This upright plate holds the inboard side of a worm gearbox on a tracked chassis. The datum is the gearbox's output axis, 255 mm above the ground.

- **Gearbox:** eight M8 screws on a 115 circle, one of them straight ahead. Its round flange is 140 across.
- **Shaft end:** a 40 mm washer and its screw are fitted through the plate.
- **Frame:** a crossmember tube, 80 wide and 40 high with corner radius 6, runs from 111 to 191 ahead. Its top is 48 below the axis.
- **Motor:** from 110 ahead onward, stay less than 8 above the axis.
- **Ground:** keep 140 clear.

At peak torque forward the plate takes 4.3 kN upward and 4.3 kN rearward at the axis, with a stone jammed in the track 6.3 and 11.6 kN, and 131 N m either way. It works in mud. 600 a year.

The plate has to carry an overhung gearbox from one tube, so its grip on that tube settles the outline. A step fits over the tube: 28 mm of edge meets the flat of the rear wall, and 68 mm that of the top. The step's corner radius of 3 clears the tube's 6.

At the rear wall the plate is about 82 deep. Bending there is at most 4.3 x (111 - 45) + 131 = 415 N m, in forward drive. With 10 mm of S235 the modulus is 11,200 mm³, which gives 37 MPa.

Ahead of the gearbox the top edge slopes down and passes under the motor. The top stands 70 above the axis, level with the flange's rim. The centre hole is 56, so the 40 washer goes through with 8 mm all round. Screw holes of 9 give the M8 screws some float after welding. One laser cut makes everything, and tumbling breaks the edges.

CAD program (build123d, mm):

```python
"""Gearbox plate, drawn lying flat: the output axis is at the origin, x points ahead and y up."""

from math import cos, radians, sin
from build123d import *

SPROCKET_Z = 255
THICK = 10
DECK_Z = 207
CROSS_W = 80
REAR_CROSS_Y = 151
PLATE_REAR, PLATE_TOP, PLATE_LOW, PLATE_TAIL = -96, 70, -86, -8
PLATE_SLOPE_YS, PLATE_HOLE_D = (35, 115), 56
FLANGE_PCD = 115
FLANGE_BOLTS = 8


def polar(r, angle):
    return r * cos(radians(angle)), r * sin(radians(angle))


def outline(points, plane=Plane.XY):
    """A sketch through points (u, v) or (u, v, corner radius)."""
    with BuildSketch() as sketch:
        with BuildLine():
            Polyline([p[:2] for p in points], close=True)
        make_face()
        for p in points:
            if len(p) == 3:
                fillet(sketch.vertices().sort_by_distance((*p[:2], 0))[0], p[2])
    face = sketch.face()
    return plane * (face if face.normal_at().Z > 0 else -face)


FLANGE_HOLES = [polar(FLANGE_PCD / 2, k * 360 / FLANGE_BOLTS) for k in range(FLANGE_BOLTS)]
CROSS_EDGES = (REAR_CROSS_Y - CROSS_W / 2, REAR_CROSS_Y + CROSS_W / 2)
GEARBOX_PLATE = [(PLATE_REAR, PLATE_LOW, 5), (CROSS_EDGES[0], PLATE_LOW), (CROSS_EDGES[0], DECK_Z - SPROCKET_Z, 3), (CROSS_EDGES[1], DECK_Z - SPROCKET_Z), (CROSS_EDGES[1], PLATE_TAIL, 5),
                 (PLATE_SLOPE_YS[1], PLATE_TAIL, 15), (PLATE_SLOPE_YS[0], PLATE_TOP, 40), (PLATE_REAR, PLATE_TOP, 10)]
PLATE_SCREW_HOLES = [(x, y, 9) for x, y in FLANGE_HOLES]
points = GEARBOX_PLATE
thickness = THICK
holes = [(0, 0, PLATE_HOLE_D)] + PLATE_SCREW_HOLES

with BuildPart() as part:
    extrude(outline(points), amount=thickness)
    for x, y, d in holes:
        with Locations((x, y, thickness)):
            Hole(d / 2)

result = part.part
```
